Two supply leads leave a drone's payload box through its rear wall. Design that wall so that a school workshop can copy it.

Datum: the middle of the wall at the box's floor, z up.
- Floor: 2 mm thick, with slots for tabs at x = 8 to 18 on both sides; each slot is 2.2 mm wide.
- Side walls: inner faces at x = ±26.5 on the floor, leaning outward by 7 degrees.
- Lid: underside at z = 20.
- A ledge is glued across the inner face at z = 15 to 17, and helps to hold the lid down.
- The leads' grommet sits at x = 0, z = 8. Its groove is 4.8 mm in diameter and 2 mm wide.

The box carries 30 g and is used in dry weather. One per drone, 20,000 drones a year.

With 30 g in the box this wall is hardly loaded, so copying and gluing decide it. Laser-cut plywood, painted, suits a school's machine.

The grommet's groove is 2 mm wide, so the board is 2 mm thick. That also fits the floor's 2.2 mm slots.

The wall stands between the leaning side walls, and its ends follow them: 53 mm wide at the floor and 26.5 + 20 × tan 7° = 29 mm each side at the top. The ends then give the side walls their angle during gluing.

Two tabs, 10 mm long and 2 mm deep, enter the floor and finish level with its underside, where the box is stuck down. The grommet's hole is 4.8 mm at z = 8. It ends at z = 10.4, well below the ledge. The ledge itself needs only a plain face for glue.

CAD program (build123d, mm):

```python
"""Box rear wall, drawn flat: y is the brief's z, up from the box's floor, and z runs through the board from its inner face."""

import math
from build123d import *

BACK_Z = 91
PLY = 2
TAPE_T = 1
SLOT_PLAY = 0.2
BASE_Z = BACK_Z + TAPE_T
BOX_H = 20
BOX_HALF = 26.5
BOX_LEAN = 7
BOX_Z = BASE_Z + PLY
WIRE_HOLE_Z = 102
TAP_GROMMET = (4.8, 7, 5.4, 3.9, 1.9)  # hole, inner flange, outer lip, and the slot for two leads
WALL_TAB = 13
TAB_L = 10
CUT = Mode.SUBTRACT


def slope(degrees):
    return math.tan(math.radians(degrees))


def symmetric(half):
    """A whole outline from its right half."""
    return [*half, *((-x, y, r) for x, y, r in reversed(half))]


def outline(corners, plane=Plane.XY):
    """A closed wire of lines and corner arcs."""
    points, turns = [Vector(x, y) for x, y, _ in corners], []
    for k, (p, (_, _, r)) in enumerate(zip(points, corners)):
        a, b = (points[k - 1] - p).normalized(), (points[(k + 1) % len(points)] - p).normalized()
        half = math.acos(a.dot(b)) / 2
        turns.append([p + a * (r / math.tan(half)), p + (a + b).normalized() * (r / math.sin(half) - r), p + b * (r / math.tan(half))] if r else [p])
    edges = []
    for turn, following in zip(turns, turns[1:] + turns[:1]):
        edges += [Edge.make_three_point_arc(*turn)] if len(turn) == 3 else []
        edges.append(Edge.make_line(turn[-1], following[0]))
    return plane.location * Wire(edges)


def profile(corners, plane=Plane.XY):
    return Face(outline(corners, plane))


def box_half(height):
    return BOX_HALF + height * slope(BOX_LEAN)


def flat(corners, thickness, slots=(), holes=()):
    """slots: (x, y, width, height) of the tab that enters; holes: (x, y, diameter)."""
    with BuildPart() as piece:
        with BuildSketch():
            add(profile(corners))
            for x, y, w, h in slots:
                with Locations((x, y)):
                    Rectangle(w + SLOT_PLAY, h + SLOT_PLAY, mode=CUT)
            for x, y, d in holes:
                with Locations((x, y)):
                    Circle(d / 2, mode=CUT)
        extrude(amount=thickness, dir=(0, 0, 1))
    return piece.part


def square(points):
    return [(x, y, 0) for x, y in points]


holes = [(0, WIRE_HOLE_Z - BOX_Z, TAP_GROMMET[0])]

a, b = WALL_TAB - TAB_L / 2, WALL_TAB + TAB_L / 2

result = flat(symmetric(square([(a, 0), (a, -PLY), (b, -PLY), (b, 0), (BOX_HALF, 0), (box_half(BOX_H), BOX_H)])), PLY, holes=holes)
```
